Please design the room-side half of a clamp that holds an electric strike in a glass pane's cut-out. Quantity: 3,000 a year.

All positions are from the door edge, mid-glass and the middle of the cut-out (124 deep, 198 high, R17). The gasket face is 7.75 mm to the room side. The opposite plate's rim lies at mid-glass. It carries four spigots, 10.2 mm in diameter and 4 high, 12 and 102 in, at ± 85. M6 socket screws pass through them, each pulling 2.5 kN; their heads are 10 mm across, 6 high, and must not stand out.

The strike, centred 10.5 up, slides in from the edge later. It is 87 high and 111 deep, but 121 high in the first 9. Its rear screw heads reach 15.7 out. Its lip, 83 high and reaching 36 in, passes out through this plate. A cover, a tray 150 wide and 252 high inside that starts 1 in from the door edge, is taped on 18.5 from mid-glass. A faceplate, 31.8 wide, 123.8 high and 3 thick, lies over the strike, flush with the door edge and centred on strike and mid-glass. The 3.2 mm supply cable leaves between the two plates, at top or bottom, and runs to the door edge. The plate must keep its grip as it bends.

The bolts pull at 85 mm from the middle, while the glass starts at 99 mm, so the plate tends to bow inwards. Two heels beside the strike stop 0.6 mm short of the opposite plate. As this plate springs they land, and it then works as a lever with the bolt between heel and glass.

It is an A380 die casting with 3 mm walls and a pocketed gripping band, about 26 mm wide on the glass. The rim stays 2 mm from the opposite plate, so the bolts can be tightened again.

The notch for the lip is open to the door edge, because the strike has to slide through it. Over the strike's rear screws the floor is thinned to 2 mm. Bolt holes, head pockets and spigot sockets are all cored with 3 degrees of draft, so the casting needs no machining.

The model, in CadQuery:

```python
"""Second plate."""

from math import radians, tan
import cadquery as cq

BOTH = (1, -1)
WIDTH, HEIGHT, THICK = 152, 254, 41
SLOT_D = 32
STRIKE_UP = 10.5  # the strike's middle above the housing's
SHEET = 1
PLAY = 0.4  # round what stands in a cover
GLASS = 9.5
GASKET_T = 1.5
GRIP_Y = GLASS / 2 + 2 * GASKET_T
BLOCK_X, BLOCK_Z, BLOCK_R = SLOT_D - WIDTH, HEIGHT / 2 - SLOT_D, 13  # it stands 4 clear in the pane's cut-out of 124 x 198, R17
RIM_Y = -2  # rims and bolt bosses never meet
HEEL_GAP, HEEL_L = 0.6, 8  # as the second plate springs, its heels land beside the strike and it levers on the glass
TAPE = (60, 19, 1)
PLATE_X, PLATE_Z, PLATE_R = (SHEET + PLAY - WIDTH, -SHEET - PLAY), HEIGHT / 2 - SHEET - PLAY, 8
PLATE_Y = THICK / 2 - SHEET - TAPE[2]
WALL, FLOOR_Y, SKIN_Y, POCKET_DRAFT = 3, 14.5, 16.5, 3
FRONT_X, FRONT_T = -10, 5
RIBS_ALONG, RIBS_UP = 5, 5  # pockets behind the gripping band
BOLT_X, BOLT_Z = (-102, -12), BLOCK_Z - 10
BOLTS = [(x, s * BOLT_Z) for x in BOLT_X for s in BOTH]
BOSS_D, SPIGOT_D, SPIGOT_H = 17, 11, 4
BOLT_SEAT, BOLT_POCKET_D, BOLT_HOLE = 11.5, 12, 7.4
DUCT_W, DUCT_X = 5, -55  # the supply cable leaves through the wall and up a groove to the door edge, top or bottom
FACE_W = 31.8
FACE_H = 123.8
FACE_T = 3
MOUNT_Z = 52.4
REBATE_H = FACE_H + 4
LIP_H = 83
FLANGE_X = -36
CASE_X = -92
CASE_H = 87
DRAFT = 1.5
STRIKE_ROOM = CASE_H + 4


def about(middle, size):
    return middle - size / 2, middle + size / 2


def panel(us, vs, r=0):
    """A rectangle by its edges."""
    sketch = cq.Sketch().rect(abs(us[1] - us[0]), abs(vs[1] - vs[0]))
    if r:
        sketch = sketch.vertices().fillet(r).reset()
    return sketch.moved(cq.Location(cq.Vector(sum(us) / 2, sum(vs) / 2, 0)))


def drafted(outline, ys, angle=DRAFT, end_r=0):
    """A block or pocket of a casting: its outline, drawn in x and z, narrows from the first y to the second."""
    body = (
        cq.Workplane("XZ", origin=(0, ys[0], 0))
        .placeSketch(outline)
        .extrude(ys[0] - ys[1], taper=angle)
    )
    if end_r:
        body = body.faces("<Y" if ys[1] < ys[0] else ">Y").edges().fillet(end_r)
    return body


def block(xs, zs, ys, r, angle=DRAFT, end_r=0):
    return drafted(panel(xs, zs, r), ys, angle, end_r)


def cored(d, ys, angle=POCKET_DRAFT, end_r=0):
    """A round cored hole, which narrows from the first y to the second."""
    length = abs(ys[1] - ys[0])
    cone = cq.Workplane(obj=cq.Solid.makeCone(
        d / 2, d / 2 - length * tan(radians(angle)), length,
        cq.Vector(0, ys[0], 0), cq.Vector(0, ys[1] - ys[0], 0),
    ))
    if end_r:
        cone = cone.faces("<Y" if ys[1] < ys[0] else ">Y").edges().fillet(end_r)
    return cone


def tray_outline():
    """The room inside the plate's wall, and before its front wall, which stands back for the strike's tabs."""
    tray = (
        panel((BLOCK_X + WALL, 20), about(0, 2 * (BLOCK_Z - WALL)), BLOCK_R - WALL)
        .push([(x, s * BLOCK_Z) for x in BOLT_X for s in BOTH])
        .slot(2 * (BLOCK_Z - BOLT_Z), BOSS_D, 90, mode="s")
        .reset()
    )
    for s in BOTH:
        edge = STRIKE_UP + s * STRIKE_ROOM / 2
        tray = tray.face(panel((FRONT_X - FRONT_T, FRONT_X), (edge, s * BOLT_Z)), mode="s")
    return (
        tray.vertices()
        .filter(lambda v: v.X < 0 and round(abs(v.Y), 3) not in (BOLT_Z, BLOCK_Z - BLOCK_R))
        .fillet(1.8)
        .reset()
    )


# a ribbed band that grips the glass, round a tray that stands in the glass's cut-out
back, grip, rim = -PLATE_Y, -GRIP_Y, RIM_Y
plate = block(PLATE_X, (-PLATE_Z, PLATE_Z), (back, rim), PLATE_R)

slot = (
    panel((-WIDTH - 5, 5), about(0, HEIGHT + 10), 3)
    .face(panel((BLOCK_X + 0.4, 20), about(0, 2 * BLOCK_Z - 0.8), BLOCK_R), mode="s")
    .vertices(">X")
    .filter(lambda v: abs(v.Y) < BLOCK_Z)
    .fillet(2)
    .reset()
)
plate = plate.cut(drafted(slot, (rim, grip), POCKET_DRAFT, 0.6))
plate = plate.cut(drafted(tray_outline(), (rim, -FLOOR_Y), POCKET_DRAFT, 1))

along, up = (PLATE_X[1] - PLATE_X[0] - WALL) / RIBS_ALONG, (2 * BLOCK_Z - WALL) / RIBS_UP
pockets = [(about(PLATE_X[0] + WALL / 2 + (i + 0.5) * along, along - WALL), (s * BLOCK_Z, s * (PLATE_Z - WALL)))
           for i in range(RIBS_ALONG) for s in BOTH]
pockets += [((PLATE_X[0] + WALL, BLOCK_X), about((i - RIBS_UP // 2) * up, up - WALL)) for i in range(RIBS_UP)]
for xs, zs in pockets:
    plate = plate.cut(block(xs, zs, (back, grip - WALL), PLATE_R - WALL, POCKET_DRAFT, 1.5))

boss, inside, outside = BOLT_X[1] - BOSS_D / 2 + 0.5, BOLT_Z + 1, BLOCK_Z + 5
duct = (
    cq.Sketch()
    .polygon([
        (0, BLOCK_Z), (0, outside), (DUCT_X, outside), (DUCT_X, inside),
        (boss, inside), (boss, BLOCK_Z - WALL), (0, BLOCK_Z),
    ])
    .vertices()
    .fillet(1.5)
    .reset()
)
way = drafted(duct, (rim, (rim - DUCT_W) / 2), POCKET_DRAFT, 0.6)
plate = plate.cut(way).cut(way.mirror("XY"))

rebate = -(FACE_W / 2 + 1.5)  # for the faceplate
plate = plate.cut(block((-FACE_T - 1, 5), about(STRIKE_UP, REBATE_H), (-FLOOR_Y, rebate), 2, POCKET_DRAFT, 0.6))

# the floor is thinned over the strike's rear screws, and notched for the lip
plate = plate.cut(block((CASE_X - 2, 5), about(STRIKE_UP, LIP_H + 4), (-FLOOR_Y, -SKIN_Y), 4, POCKET_DRAFT, 1))
plate = plate.cut(block((FLANGE_X - 2, 5), about(STRIKE_UP, LIP_H + 1.5), (-SKIN_Y, -PLATE_Y), 4, POCKET_DRAFT))

for s in BOTH:  # heels
    plate = plate.union(
        block(about(FRONT_X - FRONT_T / 2, FRONT_T - 1), about(STRIKE_UP + s * MOUNT_Z, HEEL_L), (rim, -HEEL_GAP), 1)
    )

bolt_pocket = cored(BOLT_POCKET_D, (-PLATE_Y, -BOLT_SEAT), end_r=0.5)
bolt_hole = cored(BOLT_HOLE, (-BOLT_SEAT, rim))
spigot = cored(SPIGOT_D, (rim, rim - SPIGOT_H))
for tool in (bolt_pocket, bolt_hole, spigot):
    for x, z in BOLTS:
        plate = plate.cut(tool.translate((x, 0, z)))

result = plate
```
